Please design the nut that fastens a server heat sink to its socket. It must never come off the heat sink. Heights are in mm from the underside of the heat sink's base.

It screws onto an M4 x 0.7 stud and takes 4 mm of thread by the time its end meets the stud's shoulder at -3.5. Undone, it must ride up by that 4 mm while the heat sink lies level. It turns in a steel collar with a 5.8 bore, whose lower end is at 1.0 and whose seat is at 7.8, 7.2 across. A plastic ring of 7.3 bore stands 0.5 above the seat.

A T30 driver comes from above with 1.36 N m, up to 1,700 N in the thread; the steady pull is 450 N. Fins stand 5.5 from the axis, and the tail passes a 7.4 hole below the base. 200,000 a year.

To stay captive, the nut needs a stop at both ends of the collar. Above is a 7.0 neck that seats on the steel and turns inside the ring. Below is a 6.5 rim, 0.35 mm wider than the bore on each side. With the nut down, the rim lies 4 mm under the collar, which gives the travel asked for.

The thinnest section is the tail, 5.5 round a 4.2 bore: 9.9 mm², so 1,700 N gives 172 MPa. The T30 recess is 2.6 deep: 1.36 N m over six lobes at 2.4 mm radius is 94 N each, or about 50 MPa. A 6.8 cup above it leads the driver in. The head is 8 mm across, clear of the fins.

It is cold-formed from C10C steel, soft enough to upset, then drilled, tapped and nickel plated. The rim is formed last, with the nut already in its collar, so the tail is a plain tube with a 4.2 bore.

The part in FreeCAD (millimetres):

```python
"""Captive nut. Screws onto an M4 stud of the socket until its flat end meets the stud's shoulder; the rim that is upset there keeps it in its collar."""

import FreeCAD as App
import Part
from FreeCAD import Vector

BASE_T = 3.5
COLLAR_H = 3.3
COLLAR_LOW = 1
SPIGOT_H = 1
HEAD_D, HEAD_H, NECK_D, NECK_H, CUP_D, CUP_H = 8, 5.3, 7, 1.7, 6.8, 2.2
TORX_D, TORX_ROOT, TORX_H = 5.6, 4.1, 2.6
NUT_THREAD = 4
NUT_SHANK = 5.5
TAIL_BORE = 4.2
RIM_D = 6.5
RIM_T = 0.5
NUT_FLOAT = NUT_THREAD  # a nut rides up on its stud's tip by all the thread that it then takes, so the sink stays level
COLLAR_TOP = BASE_T + COLLAR_H
NUT_SEAT = COLLAR_TOP + SPIGOT_H
NUT_TOP = NUT_SEAT + NECK_H + HEAD_H
RIM_Z = COLLAR_LOW - NUT_FLOAT
TAIL_END, TAIL_TOP = RIM_Z - RIM_T, RIM_Z + 0.5


def turned(profile):
    """A solid of revolution about z from corners (r, z)."""
    points = [Vector(r, 0, z) for r, z in profile]
    face = Part.Face(Part.makePolygon(points + points[:1]))
    return face.revolve(Vector(0, 0, 0), Vector(0, 0, 1), 360)


NUT_HEAD = [(NUT_SHANK / 2, NUT_SEAT), (NECK_D / 2, NUT_SEAT), (NECK_D / 2, NUT_SEAT + NECK_H), (HEAD_D / 2, NUT_SEAT + NECK_H + 0.2), (HEAD_D / 2, NUT_TOP - 0.2), (HEAD_D / 2 - 0.2, NUT_TOP),
            (CUP_D / 2, NUT_TOP), (CUP_D / 2 - 0.1, NUT_TOP - CUP_H)]


def make_torx():
    """The six-lobe T30 recess."""
    bottom = NUT_TOP - CUP_H - TORX_H
    flute = Part.makeCylinder(1, TORX_H, Vector(TORX_ROOT / 2 + 1, 0, bottom))
    flutes = [flute.rotated(Vector(0, 0, 0), Vector(0, 0, 1), 60 * i) for i in range(6)]
    torx = Part.makeCylinder(TORX_D / 2, TORX_H, Vector(0, 0, bottom)).cut(flutes)
    return torx.makeFillet(0.35, [e for e in torx.Edges if isinstance(e.Curve, Part.Line)])


bore, shank, rim = TAIL_BORE / 2, NUT_SHANK / 2, RIM_D / 2
end = [(bore, TAIL_END), (rim, TAIL_END), (rim, RIM_Z), (shank, RIM_Z)]
nut = turned([(NUT_THREAD / 2, TAIL_TOP), (bore, TAIL_TOP), *end, *NUT_HEAD, (NUT_THREAD / 2, NUT_TOP - CUP_H)]).cut(make_torx())

result = nut
Part.show(result)
```
